On the right of a floor robot, a swinging arm holds a motor, four gear stages and the wheel's shaft. This part closes its gear case. Datum: motor axis and motor face; x toward the wheel, y down, z outward.

- The case's rim is at z 12.4, and its inner outline stands 0.7 mm off the gears. Screw columns for 2.2 mm screws: (-6.1, -27.3), (55, -19.2), (16, 15.4). The first stands free and carries a 12 N spring.
- Steady three 2 mm pins that end at z 13: (12, 0), (22.8, -8.9), (37.4, 0). Their gears end at z 11.3.
- Keep the motor's pinion, which ends at z 6.9, on its shaft.
- Support the 5.97 mm wheel shaft at (55, 0), which ends at z 15.2. A tread on the robot loads it there with 230 N.
- Pivot the arm at (0, 0) in a 5.25 mm bearing that starts at z 15.5.
- Hold grease in. Nothing beyond z 17.5 near the shaft. 50,000 a year.

This cover is also a bearing plate, so I mould it in PC-ABS, which is stiffer and tougher than plain ABS. The plate is 1.8 mm thick and follows the case, with an arm out to the free column, so that the spring's column is held at both ends.

A lap 1 mm wide dips 0.8 mm into the case with 0.1 mm of clearance and keeps the grease in. Bosses come down to z 11.5, 0.2 mm from the gears, and take the pins in 2.06 mm holes. A longer hollow boss ends at z 7.3, so the pinion can creep by only 0.4 mm.

The wheel shaft's tail runs in a 6.17 mm blind bore. The 230 N over about 3 mm of length is 230 / (5.97 x 3) = 13 MPa, for a moment only. A raised cap to z 16.8 closes the bore.

Outside, a 4.94 mm trunnion with an 8 mm shoulder carries the arm. It is cored at 2.2 mm so that it does not sink.

The part in CadQuery (millimetres):

```python
"""Right gear cover."""

import math
import cadquery as cq

DRAFT = 0.6
SMALL_BOSS = 4.4
SMALL_CLEAR = 2.4
WHEEL_STAGES = [(0.5, 15, 33), (0.5, 14, 42), (0.6, 13, 44), (0.8, 12, 32)]
SHIFT = 0.3
CASE_FLOOR, CASE_WALL, CASE_RIM, CASE_GAP = 1.8, 1.6, 12.4, 0.7
HIGH_PLANE = 7.3
FACE = 4
PIN_D, PIN_L, PIN_FOOT = 2, 12, 1
JOURNAL_D = 5.97
WHEEL_D = 65
AXLE_Z, ARM, ARM_DROP = WHEEL_D / 2, 55, 25
WHEEL_MOTOR_SCREWS = 8.5
TRUNNION_D = 5
HORN_R = 28
HORN_LEAN = 90 + ARM_DROP / 2
WELL_ROOF = 54


def polar(r, angle, centre=(0, 0)):
    return centre[0] + r * math.cos(math.radians(angle)), centre[1] + r * math.sin(math.radians(angle))


def centres(stages):
    return [module * (pinion + wheel) / 2 for module, pinion, wheel in stages]


def wheel_shafts():
    """Motor, three pins and axle along the arm; the second pin stands above the line."""
    a, b, c, d = centres(WHEEL_STAGES)
    span = ARM - d - a
    along = (b * b - c * c + span * span) / (2 * span)
    return [(0, 0), (a, 0), (a + along, math.sqrt(b * b - along * along)), (ARM - d, 0), (ARM, 0)]


WHEEL_SHAFTS = wheel_shafts()
HORN = polar(HORN_R, HORN_LEAN)
WHEEL_LUGS = [HORN, (ARM, WELL_ROOF - AXLE_Z - SMALL_BOSS / 2 - 0.1), (16, -15.4)]


def hull(*circles):
    """A band stretched round circles (x, y, r) that are listed anticlockwise."""
    ways = [math.degrees(math.atan2(b[1] - a[1], b[0] - a[0]) - math.acos((a[2] - b[2]) / math.dist(a[:2], b[:2]))) for a, b in zip(circles, circles[1:] + circles[:1])]
    x, y, r = circles[0]
    band = cq.Workplane("XY").moveTo(*polar(r, ways[-1], (x, y)))
    for k, (x, y, r) in enumerate(circles):
        middle = ways[k - 1] + (ways[k] - ways[k - 1]) % 360 / 2
        band = band.threePointArc(polar(r, middle, (x, y)), polar(r, ways[k], (x, y)))
        if k < len(circles) - 1:
            *after, reach = circles[k + 1]
            band = band.lineTo(*polar(reach, ways[k], after))
    return band.close().val()


def cones(points, d, start, end, draft=DRAFT):
    """Round posts from start to end, d across at the end."""
    way, length = cq.Vector(0, 0, math.copysign(1, end - start)), abs(end - start)
    wider = length * math.tan(math.radians(draft))
    if draft:
        post = cq.Solid.makeCone(d / 2 + wider, d / 2, length, cq.Vector(0, 0, 0), way)
    else:
        post = cq.Solid.makeCylinder(d / 2, length, cq.Vector(0, 0, 0), way)
    return cq.Workplane("XY", origin=(0, 0, start)).pushPoints(points).eachpoint(lambda loc: post.moved(loc), True)


def bores(points, d, mouth, end, draft=DRAFT, lead=0.3):
    """Blind holes, d across at half their depth, and their lead-ins."""
    return (cones(points, d - abs(end - mouth) * math.tan(math.radians(draft)), mouth, end, draft),
            cones(points, d - 0.4, mouth, mouth + math.copysign(lead + 0.2, end - mouth), 45))


def tip_r(module, teeth, shift):
    return module * (teeth / 2 + 1 + shift)


def case_plan(stages, shafts, screw, grow):
    """The room round the gears and the motor's screws."""
    gap = CASE_GAP + grow
    wheels = [(*shaft, tip_r(module, teeth, -SHIFT) + gap) for (module, _, teeth), shaft in zip(stages, shafts[1:])]
    return hull((0, 0, tip_r(*stages[0][:2], SHIFT) + gap), (0, -screw, 2.5 + gap), *wheels[-2:], wheels[len(wheels) // 2 - 1], (0, screw, 2.5 + gap))


def lug_webs(lugs, shafts, width):
    """From each lug toward the nearest shaft."""
    return [hull((*lug, width / 2), (*min(shafts, key=lambda shaft: math.dist(shaft, lug)), width / 2)) for lug in lugs]


def horn_webs(columns):
    """From the motor's axis, tapering to each column."""
    return [hull((*column, SMALL_BOSS / 2 + 1), (0, 0, 6.4)) for column in columns]


def gear_cover(stages, shafts, screw, lugs, columns):
    top, seat = CASE_RIM + CASE_FLOOR, HIGH_PLANE + FACE + 0.2
    plan = cq.Sketch().face(case_plan(stages, shafts, screw, CASE_WALL))
    for web in lug_webs([lug for lug in lugs if lug not in columns], shafts, SMALL_BOSS + 0.1) + horn_webs(columns):
        plan = plan.face(web)
    plan = plan.clean()
    lap = (
        cq.Sketch()
        .face(case_plan(stages, shafts, screw, -0.1))
        .face(case_plan(stages, shafts, screw, -1.1), mode="s")
    )
    pin_bore, pin_lead = bores(shafts[1:-1], PIN_D + 0.06, seat, PIN_FOOT + PIN_L + 0.2, 0)
    axle_bore, axle_lead = bores(shafts[-1:], JOURNAL_D + 0.2, seat, CASE_RIM + 3.1)
    return (
        cq.Workplane("XY", origin=(0, 0, CASE_RIM))
        .placeSketch(plan)
        .extrude(CASE_FLOOR, taper=DRAFT)
        # the lap that keeps the grease in
        .union(cq.Workplane("XY", origin=(0, 0, seat + 0.1)).placeSketch(lap).extrude(CASE_RIM - seat - 0.1))
        .union(cones(shafts[1:-1], 4.6, CASE_RIM, seat))
        .union(cones(shafts[-1:], 9.4, CASE_RIM, seat))
        .union(cones(shafts[:1], 5.6, CASE_RIM, HIGH_PLANE))
        .cut(cones(shafts[:1], 3, HIGH_PLANE, CASE_RIM))
        .union(cones(shafts[-1:], 9.4, top, CASE_RIM + 4.4))
        .cut(pin_bore)
        .cut(pin_lead)
        .cut(axle_bore)
        .cut(axle_lead)
        .cut(cones(lugs, SMALL_CLEAR, CASE_RIM, top, 0))
    )


def make_left_gear_cover():
    top = CASE_RIM + CASE_FLOOR
    return (
        gear_cover(WHEEL_STAGES, WHEEL_SHAFTS, WHEEL_MOTOR_SCREWS, WHEEL_LUGS, [HORN])
        # bears on the face of the arm's bearing, in which the trunnion runs
        .union(cones([(0, 0)], TRUNNION_D + 3, top, top + 1))
        .union(cones([(0, 0)], TRUNNION_D - 0.06, top + 1, top + 4))
        .cut(cones([(0, 0)], 2.2, top + 4, top - 0.3))
    )


piece = make_left_gear_cover()

result = piece.mirror("XZ")
```
